An encoder rides on a motor's shaft in its own bearings, and this link must stop its housing from turning with the shaft while letting it move about 0.2 mm along the axis and tilt slightly. In the link's own plane, centred on the shaft, are four M3 fixing points on a 56 mm circle, 90° apart: two opposite ones on the motor's bracket and the other two on the encoder, each with a round seat 7 across. The encoder's nose, 24 across, passes through the middle, and a cover leaves a room 68 across. The link turns back only the drag of two small greased bearings, at about 105 °C. Build 20,000 a year.

The link has to be stiff round the axis and soft along it. A flat leaf does both: its arms are loaded along their length when the encoder tries to turn, and bend when it moves along the shaft.

The middle is a ring of 30 by 45 mm, which clears the nose by nearly 3 mm. Four tangent arms, 2 mm wide and about 20 mm free, end in 7 mm eyes with 3.4 mm holes. Two arms go to the bracket and two to the encoder, so a movement is shared by two arms in series.

In 0.4 mm strip, 0.2 mm of travel bends each arm by 0.1 mm. That takes about 0.6 N in all and stresses the arms to some 57 MPa, very little for hard 301. Corners are rounded to 0.7 mm. A compound die cuts the leaf in one stroke and keeps it flat.

CAD program (CadQuery, mm):

```python
"""Encoder leaf spring."""

import math
import cadquery as cq

CLEARANCE = {3: 3.4, 4: 4.5, 5: 5.5}
DIAGONAL = 45
STAND_CIRCLE = 56
STAND_D = 7
LEAF_T, LEAF_ID, LEAF_OD, LEAF_ARM_W, LEAF_ROOT, LEAF_ROOT_W, LEAF_LEAD, LEAF_R = 0.4, 30, 45, 2, 12, 5, 24, 0.7


def polar(radius, angle):
    return radius * math.cos(math.radians(angle)), radius * math.sin(math.radians(angle))


def leaf_spring():
    """A ring with four tangent arms: two lead to the encoder's feet and two to the bracket, so that it yields in all ways but round the axis."""
    x, y = polar(STAND_CIRCLE / 2, 90 - LEAF_LEAD)
    top, bottom = y + LEAF_ARM_W / 2, y - LEAF_ARM_W / 2
    root_end = top - (y / 2 + LEAF_ARM_W)
    neck = x - math.sqrt((STAND_D / 2) ** 2 - (LEAF_ARM_W / 2) ** 2)
    arm = (
        cq.Workplane("XY")
        .moveTo(-LEAF_ROOT - LEAF_ROOT_W, root_end)
        .lineTo(-LEAF_ROOT - LEAF_ROOT_W, top)
        .lineTo(neck, top)
        .threePointArc((x + STAND_D / 2, y), (neck, bottom))
        .lineTo(-LEAF_ROOT, bottom)
        .lineTo(-LEAF_ROOT, root_end)
        .close()
        .extrude(LEAF_T)
    )
    # the disc's seam lies under the root of an arm
    leaf = cq.Workplane("XY").circle(LEAF_OD / 2).extrude(LEAF_T).rotate((0, 0, 0), (0, 0, 1), DIAGONAL)
    for i in range(4):
        leaf = leaf.union(arm.rotate((0, 0, 0), (0, 0, 1), 90 * i))
    leaf = leaf.edges("|Z").fillet(LEAF_R).rotate((0, 0, 0), (0, 0, 1), DIAGONAL + LEAF_LEAD)

    bore = cq.Workplane("XY").circle(LEAF_ID / 2).extrude(LEAF_T)
    holes = (
        cq.Workplane("XY")
        .polarArray(STAND_CIRCLE / 2, DIAGONAL, 360, 4)
        .circle(CLEARANCE[3] / 2)
        .extrude(LEAF_T)
    )
    return leaf.cut(bore).cut(holes)


result = leaf_spring()
```
